The drone's spray tank empties through a threaded neck at its lowest point. I need the cap that closes it and connects the suction hose; the user unscrews it to clean the strainer.

The neck has an M42 x 2 outside thread, is 15 mm long and has a 30 mm bore. Its end face is the datum. A flat rubber gasket, 42.4 mm outside, 28 mm inside and 2 mm thick, goes on that face and should be squeezed to 1.6 mm. It must not drop out when the cap is off. The hose fitting has a G1/4 outside thread, 9 mm long, with a sealing ring, and carries a strainer that reaches up into the neck. It is a barbed tail in one piece; the 12 mm hose on it runs only about 240 mm to the pump.

Pressure is only the liquid's own head, about 0.03 bar. All common pesticides pass through. 1,200 a year.

PP withstands the chemicals and is cheap to mould. At 1,200 a year an unscrewing core for the threads doesn't pay, so the cap is moulded with plain bores, and both threads and the undercut are cut afterwards.

It is 48 mm across, 50 mm over its ribs, and 16 mm high without its boss, with 3 mm of wall round the thread's outer diameter at the rim and a 2.5 mm end. The M42 x 2 thread is 10.5 mm long, about five turns, plenty for so little pressure.

Behind it lies an undercut 3 mm long and 42.6 mm wide. It gives the thread tool room to run out, and it holds the 42.4 mm gasket, which the thread then keeps from falling out.

In the middle a 19 mm boss makes the G1/4 port 7 mm deep, where the end wall alone would give 2.5 mm. The port goes right through, so the strainer can pass.

With a hose tail in one piece, the user can't properly unscrew the cap. The rigid tail turns with it, and five turns would kink so short a hose. So the fitting's designer is asked for one with the same G1/4 thread and strainer, whose tail is held by a hand-tightened union nut: with the nut undone and the tail pulled off first, the cap turns alone. The new fitting may be up to 20 mm longer, with the hose cut shorter by as much. The port suits it as it is.

A wet glove would slip on a smooth outside, so the cap has twelve upright ribs, 2 mm wide at the rim and 1 mm high. They taper like the cap itself, so that they leave the mould with it.

The part in OpenSCAD (millimetres):

```openscad
// Outlet cap. Tapped G1/4 for the strainer and hose tail.
//
// z = 0 is the face that presses the gasket, 1.6 from the neck's end face.
// The neck lies toward -z, so +z points down on the drone.

$fn = 192;
eps = 0.01;

CAP_WALL = 2.5;
RUN_OUT = 1.5;
UNDERCUT = 0.6;
OUTLET_D = 42;
OUTLET_PITCH = 2;
OUTLET_CAP_D = 48;
OUTLET_CAP_H = 16;
// the grip for a wet glove; the width is at the rim
RIBS = 12;
RIB_W = 2;
RIB_H = 1;
G14 = 13.157;

OUTLET_BOSS_D = 19;
PORT_L = 7;
TAPER = 1.5;  // degrees
EDGE_R = 1.5;
ARC_STEPS = 24;

// A cap's thread, and behind it the undercut that keeps the gasket.
module cap_bore(d, pitch, depth) {
    wide = (d + UNDERCUT) / 2;
    run_out = RUN_OUT * pitch;
    rotate_extrude()
        polygon([[0, 0], [wide, 0], [wide, -run_out], [d / 2, -run_out], [d / 2, -depth], [0, -depth]]);
}

// The tapered body with its rounded top edge.
module body() {
    top_r = OUTLET_CAP_D / 2 - OUTLET_CAP_H * tan(TAPER);
    arc_x = top_r - EDGE_R * tan((90 - TAPER) / 2);
    arc_z = CAP_WALL - EDGE_R;
    rotate_extrude()
        polygon(concat(
            [[0, CAP_WALL - OUTLET_CAP_H], [OUTLET_CAP_D / 2, CAP_WALL - OUTLET_CAP_H]],
            [for (i = [0:ARC_STEPS])
                let (a = TAPER + i * (90 - TAPER) / ARC_STEPS)
                [arc_x + EDGE_R * cos(a), arc_z + EDGE_R * sin(a)]],
            [[0, CAP_WALL]]
        ));
}

module ribs() {
    h = OUTLET_CAP_H - 2;  // the ribs end short of the rounded edge
    inset = h * tan(TAPER);
    for (i = [0:RIBS - 1])
        rotate([0, 0, i * 360 / RIBS])
            translate([OUTLET_CAP_D / 2, 0, CAP_WALL - OUTLET_CAP_H])
                linear_extrude(height = h, scale = [1 - inset / RIB_H, 1 - 2 * inset / RIB_W])
                    square([2 * RIB_H, RIB_W], center = true);  // its inner half lies in the wall
}

difference() {
    union() {
        body();
        ribs();
        cylinder(h = PORT_L, r1 = OUTLET_BOSS_D / 2, r2 = OUTLET_BOSS_D / 2 - 0.3);
    }
    cap_bore(OUTLET_D, OUTLET_PITCH, OUTLET_CAP_H);
    translate([0, 0, -eps])
        cylinder(h = PORT_L + 2 * eps, d = G14);
}
```
